Two of these join a tilting bridge to its 12 mm cross shaft, one near each end, so 20 are needed a year. With the shaft's axis as datum, the shaft has a flat 1 mm deep facing the rear at the leg's middle; an end block 22 mm wide and 60 mm deep stands with its underside 34 mm above the axis, with M8 threads 22.5 mm and 4 mm dowel holes 13 mm before and behind it; and a scale is screwed on by an M3 screw 28 mm above the axis, 30 mm in front of it and 8 mm to the right of the leg's middle. A knock of 50 N can strike 160 mm above the shaft, and both legs must line up so that the rods between the end blocks run true.

Alignment governs here, not strength. The 50 N knock bends the upright with 50 x 160 = 8000 N mm at the shaft, which is about 3 MPa in the 22 x 30 mm section less its holes.

I mill a T from 6061: the upright round the shaft, and a flange 60 mm deep and 13 mm thick that matches the end block. The M8 screws come up from below through 9 mm holes. Their 13 mm heads clear the upright by 1 mm, which is why it is no deeper than 30 mm.

Two dowels, pressed into holes reamed to 3.97 mm, place the end block; the screws only clamp it. The shaft slips through a 12 mm bore, and an M6 set screw from the rear bears on its flat.

The scale's M3 thread is to the right of the middle on both legs, so one piece serves either end.

The part in CadQuery (millimetres):

```python
"""Bridge leg."""

import math
import cadquery as cq

UP, LEFT, RIGHT, FRONT = (0, 0, 1), (-1, 0, 0), (1, 0, 0), (0, -1, 0)
SIDES = (-1, 1)  # left, right
PITCH = {2.5: 0.45, 3: 0.5, 4: 0.7, 5: 0.8, 6: 1, 8: 1.25}
TAP_DRILL = {2.5: 2.05, 3: 2.5, 4: 3.3, 5: 4.2, 6: 5, 8: 6.8}
CLEAR = {2.5: 2.9, 3: 3.4, 4: 4.5, 5: 5.5, 6: 6.6, 8: 9}
LEAD = 0.5  # chamfer on bores and shaft ends
TIGHT = 0.03  # is added to a shaft that is pressed in, or comes off a dowel's hole
DOWEL, DOWEL_DRILL, DOWEL_DEPTH = 4, 3.8, 6  # ISO 8734
DOWEL_TIGHT = DOWEL - TIGHT
SHAFT_D = 12
BLOCK_T = 22
BLOCK_D = 60
LEG_D = 30
LEG_BOTTOM = -19
LEG_FLANGE = 21
LEG_TOP = 34
BLOCK_SCREW_Y = 22.5
BLOCK_DOWEL_Y = 13
SCALE_Z = 28
SCALE_SCREW_X = 8


def bore(mouth, way, *steps, lead=0, point=False):
    """A hole down from its mouth, in steps of (diameter, depth), with a lead-in and a drill's point if wanted."""
    outline, top = [(0, 0)] + [(steps[0][0] / 2 + lead, 0)] * bool(lead), lead
    for d, depth in steps:
        outline += [(d / 2, -top), (d / 2, -depth)]
        top = depth
    tip = steps[-1][0] / 2 / math.tan(math.radians(59)) * point
    outline.append((0, -top - tip))
    tool = cq.Workplane("XZ").polyline(outline).close().revolve(360, (0, 0, 0), (0, 1, 0))
    return cq.Workplane(obj=tool.val().moved(cq.Plane(mouth, None, way).location))


def tapped(mouth, way, d, depth):
    """A blind thread, drilled two pitches deeper."""
    return bore(mouth, way, (d, depth), (TAP_DRILL[d], depth + 2 * PITCH[d]), point=True)


def dowel_hole(mouth, way, d, depth=DOWEL_DEPTH):
    """Blind and reamed, and drilled a little deeper."""
    return bore(mouth, way, (d, depth), (DOWEL_DRILL, depth + 1), lead=0.3, point=True)


leg = (
    cq.Workplane("XY", origin=(0, 0, LEG_BOTTOM))
    .rect(BLOCK_T, LEG_D)
    .extrude(LEG_FLANGE - LEG_BOTTOM)
    .union(
        cq.Workplane("XY", origin=(0, 0, LEG_FLANGE))
        .rect(BLOCK_T, BLOCK_D)
        .extrude(LEG_TOP - LEG_FLANGE)
    )
)
for s, way in zip(SIDES, (LEFT, RIGHT)):
    leg = leg.cut(bore((s * BLOCK_T / 2, 0, 0), way, (SHAFT_D, BLOCK_T / 2), lead=LEAD))
leg = leg.cut(
    cq.Workplane("XY", origin=(0, 0, LEG_FLANGE))
    .pushPoints([(0, s * BLOCK_SCREW_Y) for s in SIDES])
    .circle(CLEAR[8] / 2)
    .extrude(LEG_TOP - LEG_FLANGE)
)
leg = leg.cut(cq.Workplane("XZ").circle(6 / 2).extrude(-LEG_D / 2))  # M6 set screw on the shaft's flat
leg = leg.cut(tapped((SCALE_SCREW_X, -BLOCK_D / 2, SCALE_Z), FRONT, 3, 6))
for s in SIDES:
    leg = leg.cut(dowel_hole((0, s * BLOCK_DOWEL_Y, LEG_TOP), UP, DOWEL_TIGHT))

result = leg
```
